A worm is needed on the shaft of a toy motor, 200,000 a year, to turn a 21-tooth nylon wheel once for every 21 turns. The shaft is 1 mm across and stands 7.3 mm out of the motor's face, through a boss 0.8 mm long. From that face, the wheel's axis lies 5.2 mm ahead and 6.0 mm to the side. The wheel has module 0.4, straight teeth 2.2 mm wide, and swells a little in damp air. A wall stands 7.8 mm ahead of the face and must not be touched. It runs greased at 14,000 rpm with 0.1 mN m, 0.36 mN m when stalled, and the wheel should not be able to drive it back.

Twenty-one turns to one on a 21-tooth wheel means a single thread. The centre distance leaves 2 x 6.0 - 8.4 = 3.6 mm for the pitch diameter. The thread then climbs at only 6.3 degrees, so the wheel cannot drive it as long as friction stays above about 0.10. Greased acetal on nylon can fall to about 0.05, so the thread alone does not surely hold. At 0.05, each 1 mN m on the wheel turns the shaft with 0.025 mN m, which the motor's own drag must hold. Twice a turn, where the thread is eased for the mould, it climbs about twice as steeply for a few degrees: there it takes a friction of about 0.2 to hold, and at 0.05 the drag must hold about 0.07 mN m. Measure that drag before relying on it.

Straight wheel teeth lie askew to that thread. I thin the thread by 0.14 mm so that they do not bind, even when the nylon has swollen.

Its length is 3.8 mm, about three turns. Centred on the wheel, that stops 0.7 mm short of the wall. The bore is 0.98 mm for a press on the shaft, with a cone at one end to start it, and 0.8 mm of plastic remains under the thread.

Acetal slides well on nylon. It is moulded with the parting through the axis and a core for the bore, which costs far less than cutting threads. A plain thread, though, would be undercut by up to 0.04 mm on one flank on each side of the parting. So I carry the groove's outline at the parting straight along the pull. That thins the flank by up to 0.04 mm, over the first 52 degrees from the parting at the root and 29 at the tip, and gives the wheel that much more play there. The eased faces have no draft, but they are only about 1 mm long, and acetal lets go of that.

The part in build123d (millimetres):

```python
"""Worm, along z about its own middle, which sits 5.2 mm ahead of the motor's face. z points away from the motor, and the coned end of the bore faces it. The mould parts in the plane x = 0."""

import functools
import math
from build123d import *

LOW = (Align.CENTER, Align.CENTER, Align.MIN)
WORM_MODULE = 0.4
WORM_D = 3.6
WORM_L = 3.8
WORM_BACKLASH = 0.14  # off the worm's thread: the wheel's straight teeth lie askew in it, and swell in damp air
SPINDLE_D = 1


@functools.cache
def make_worm():  # single start, right hand
    lead, flank = math.pi * WORM_MODULE, math.tan(math.radians(20))
    pitch, root, over = WORM_D / 2, WORM_D / 2 - 1.25 * WORM_MODULE, WORM_D / 2 + WORM_MODULE + 0.1
    half = lambda r: lead / 4 + WORM_BACKLASH / 2 + (r - pitch) * flank
    section = lambda floor: Face(Wire.make_polygon([(floor, 0, -half(floor)), (over, 0, -half(over)), (over, 0, half(over)), (floor, 0, half(floor))]))
    groove = Solid.sweep(section(root - 0.1), Wire([Edge.make_helix(lead, lead, pitch)]), is_frenet=True)
    ease = Pos(0, -over, 0) * Solid.extrude(section(0.6 * root), (0, 2 * over, 0))  # the groove's outline at the parting, carried along the pull: it takes off the undercut
    with BuildPart() as worm:
        Cylinder(pitch + WORM_MODULE, WORM_L, rotation=(0, 0, 45))
        for turn in range(-3, 3):
            add(Pos(0, 0, turn * lead) * groove, mode=Mode.SUBTRACT)
            add([Pos(0, 0, (turn + s / 4) * lead) * Rot(0, 0, 90 * s) * ease for s in (1, -1)], mode=Mode.SUBTRACT)
        Cylinder(root, WORM_L, rotation=(0, 0, 180))  # both cuts run too deep, and the core is put back
        Cylinder((SPINDLE_D - 0.02) / 2, WORM_L, mode=Mode.SUBTRACT)
        with Locations((0, 0, -WORM_L / 2)):
            Cone(0.7, 0.4, 0.3, align=LOW, mode=Mode.SUBTRACT)
    return worm.part


result = make_worm()
```
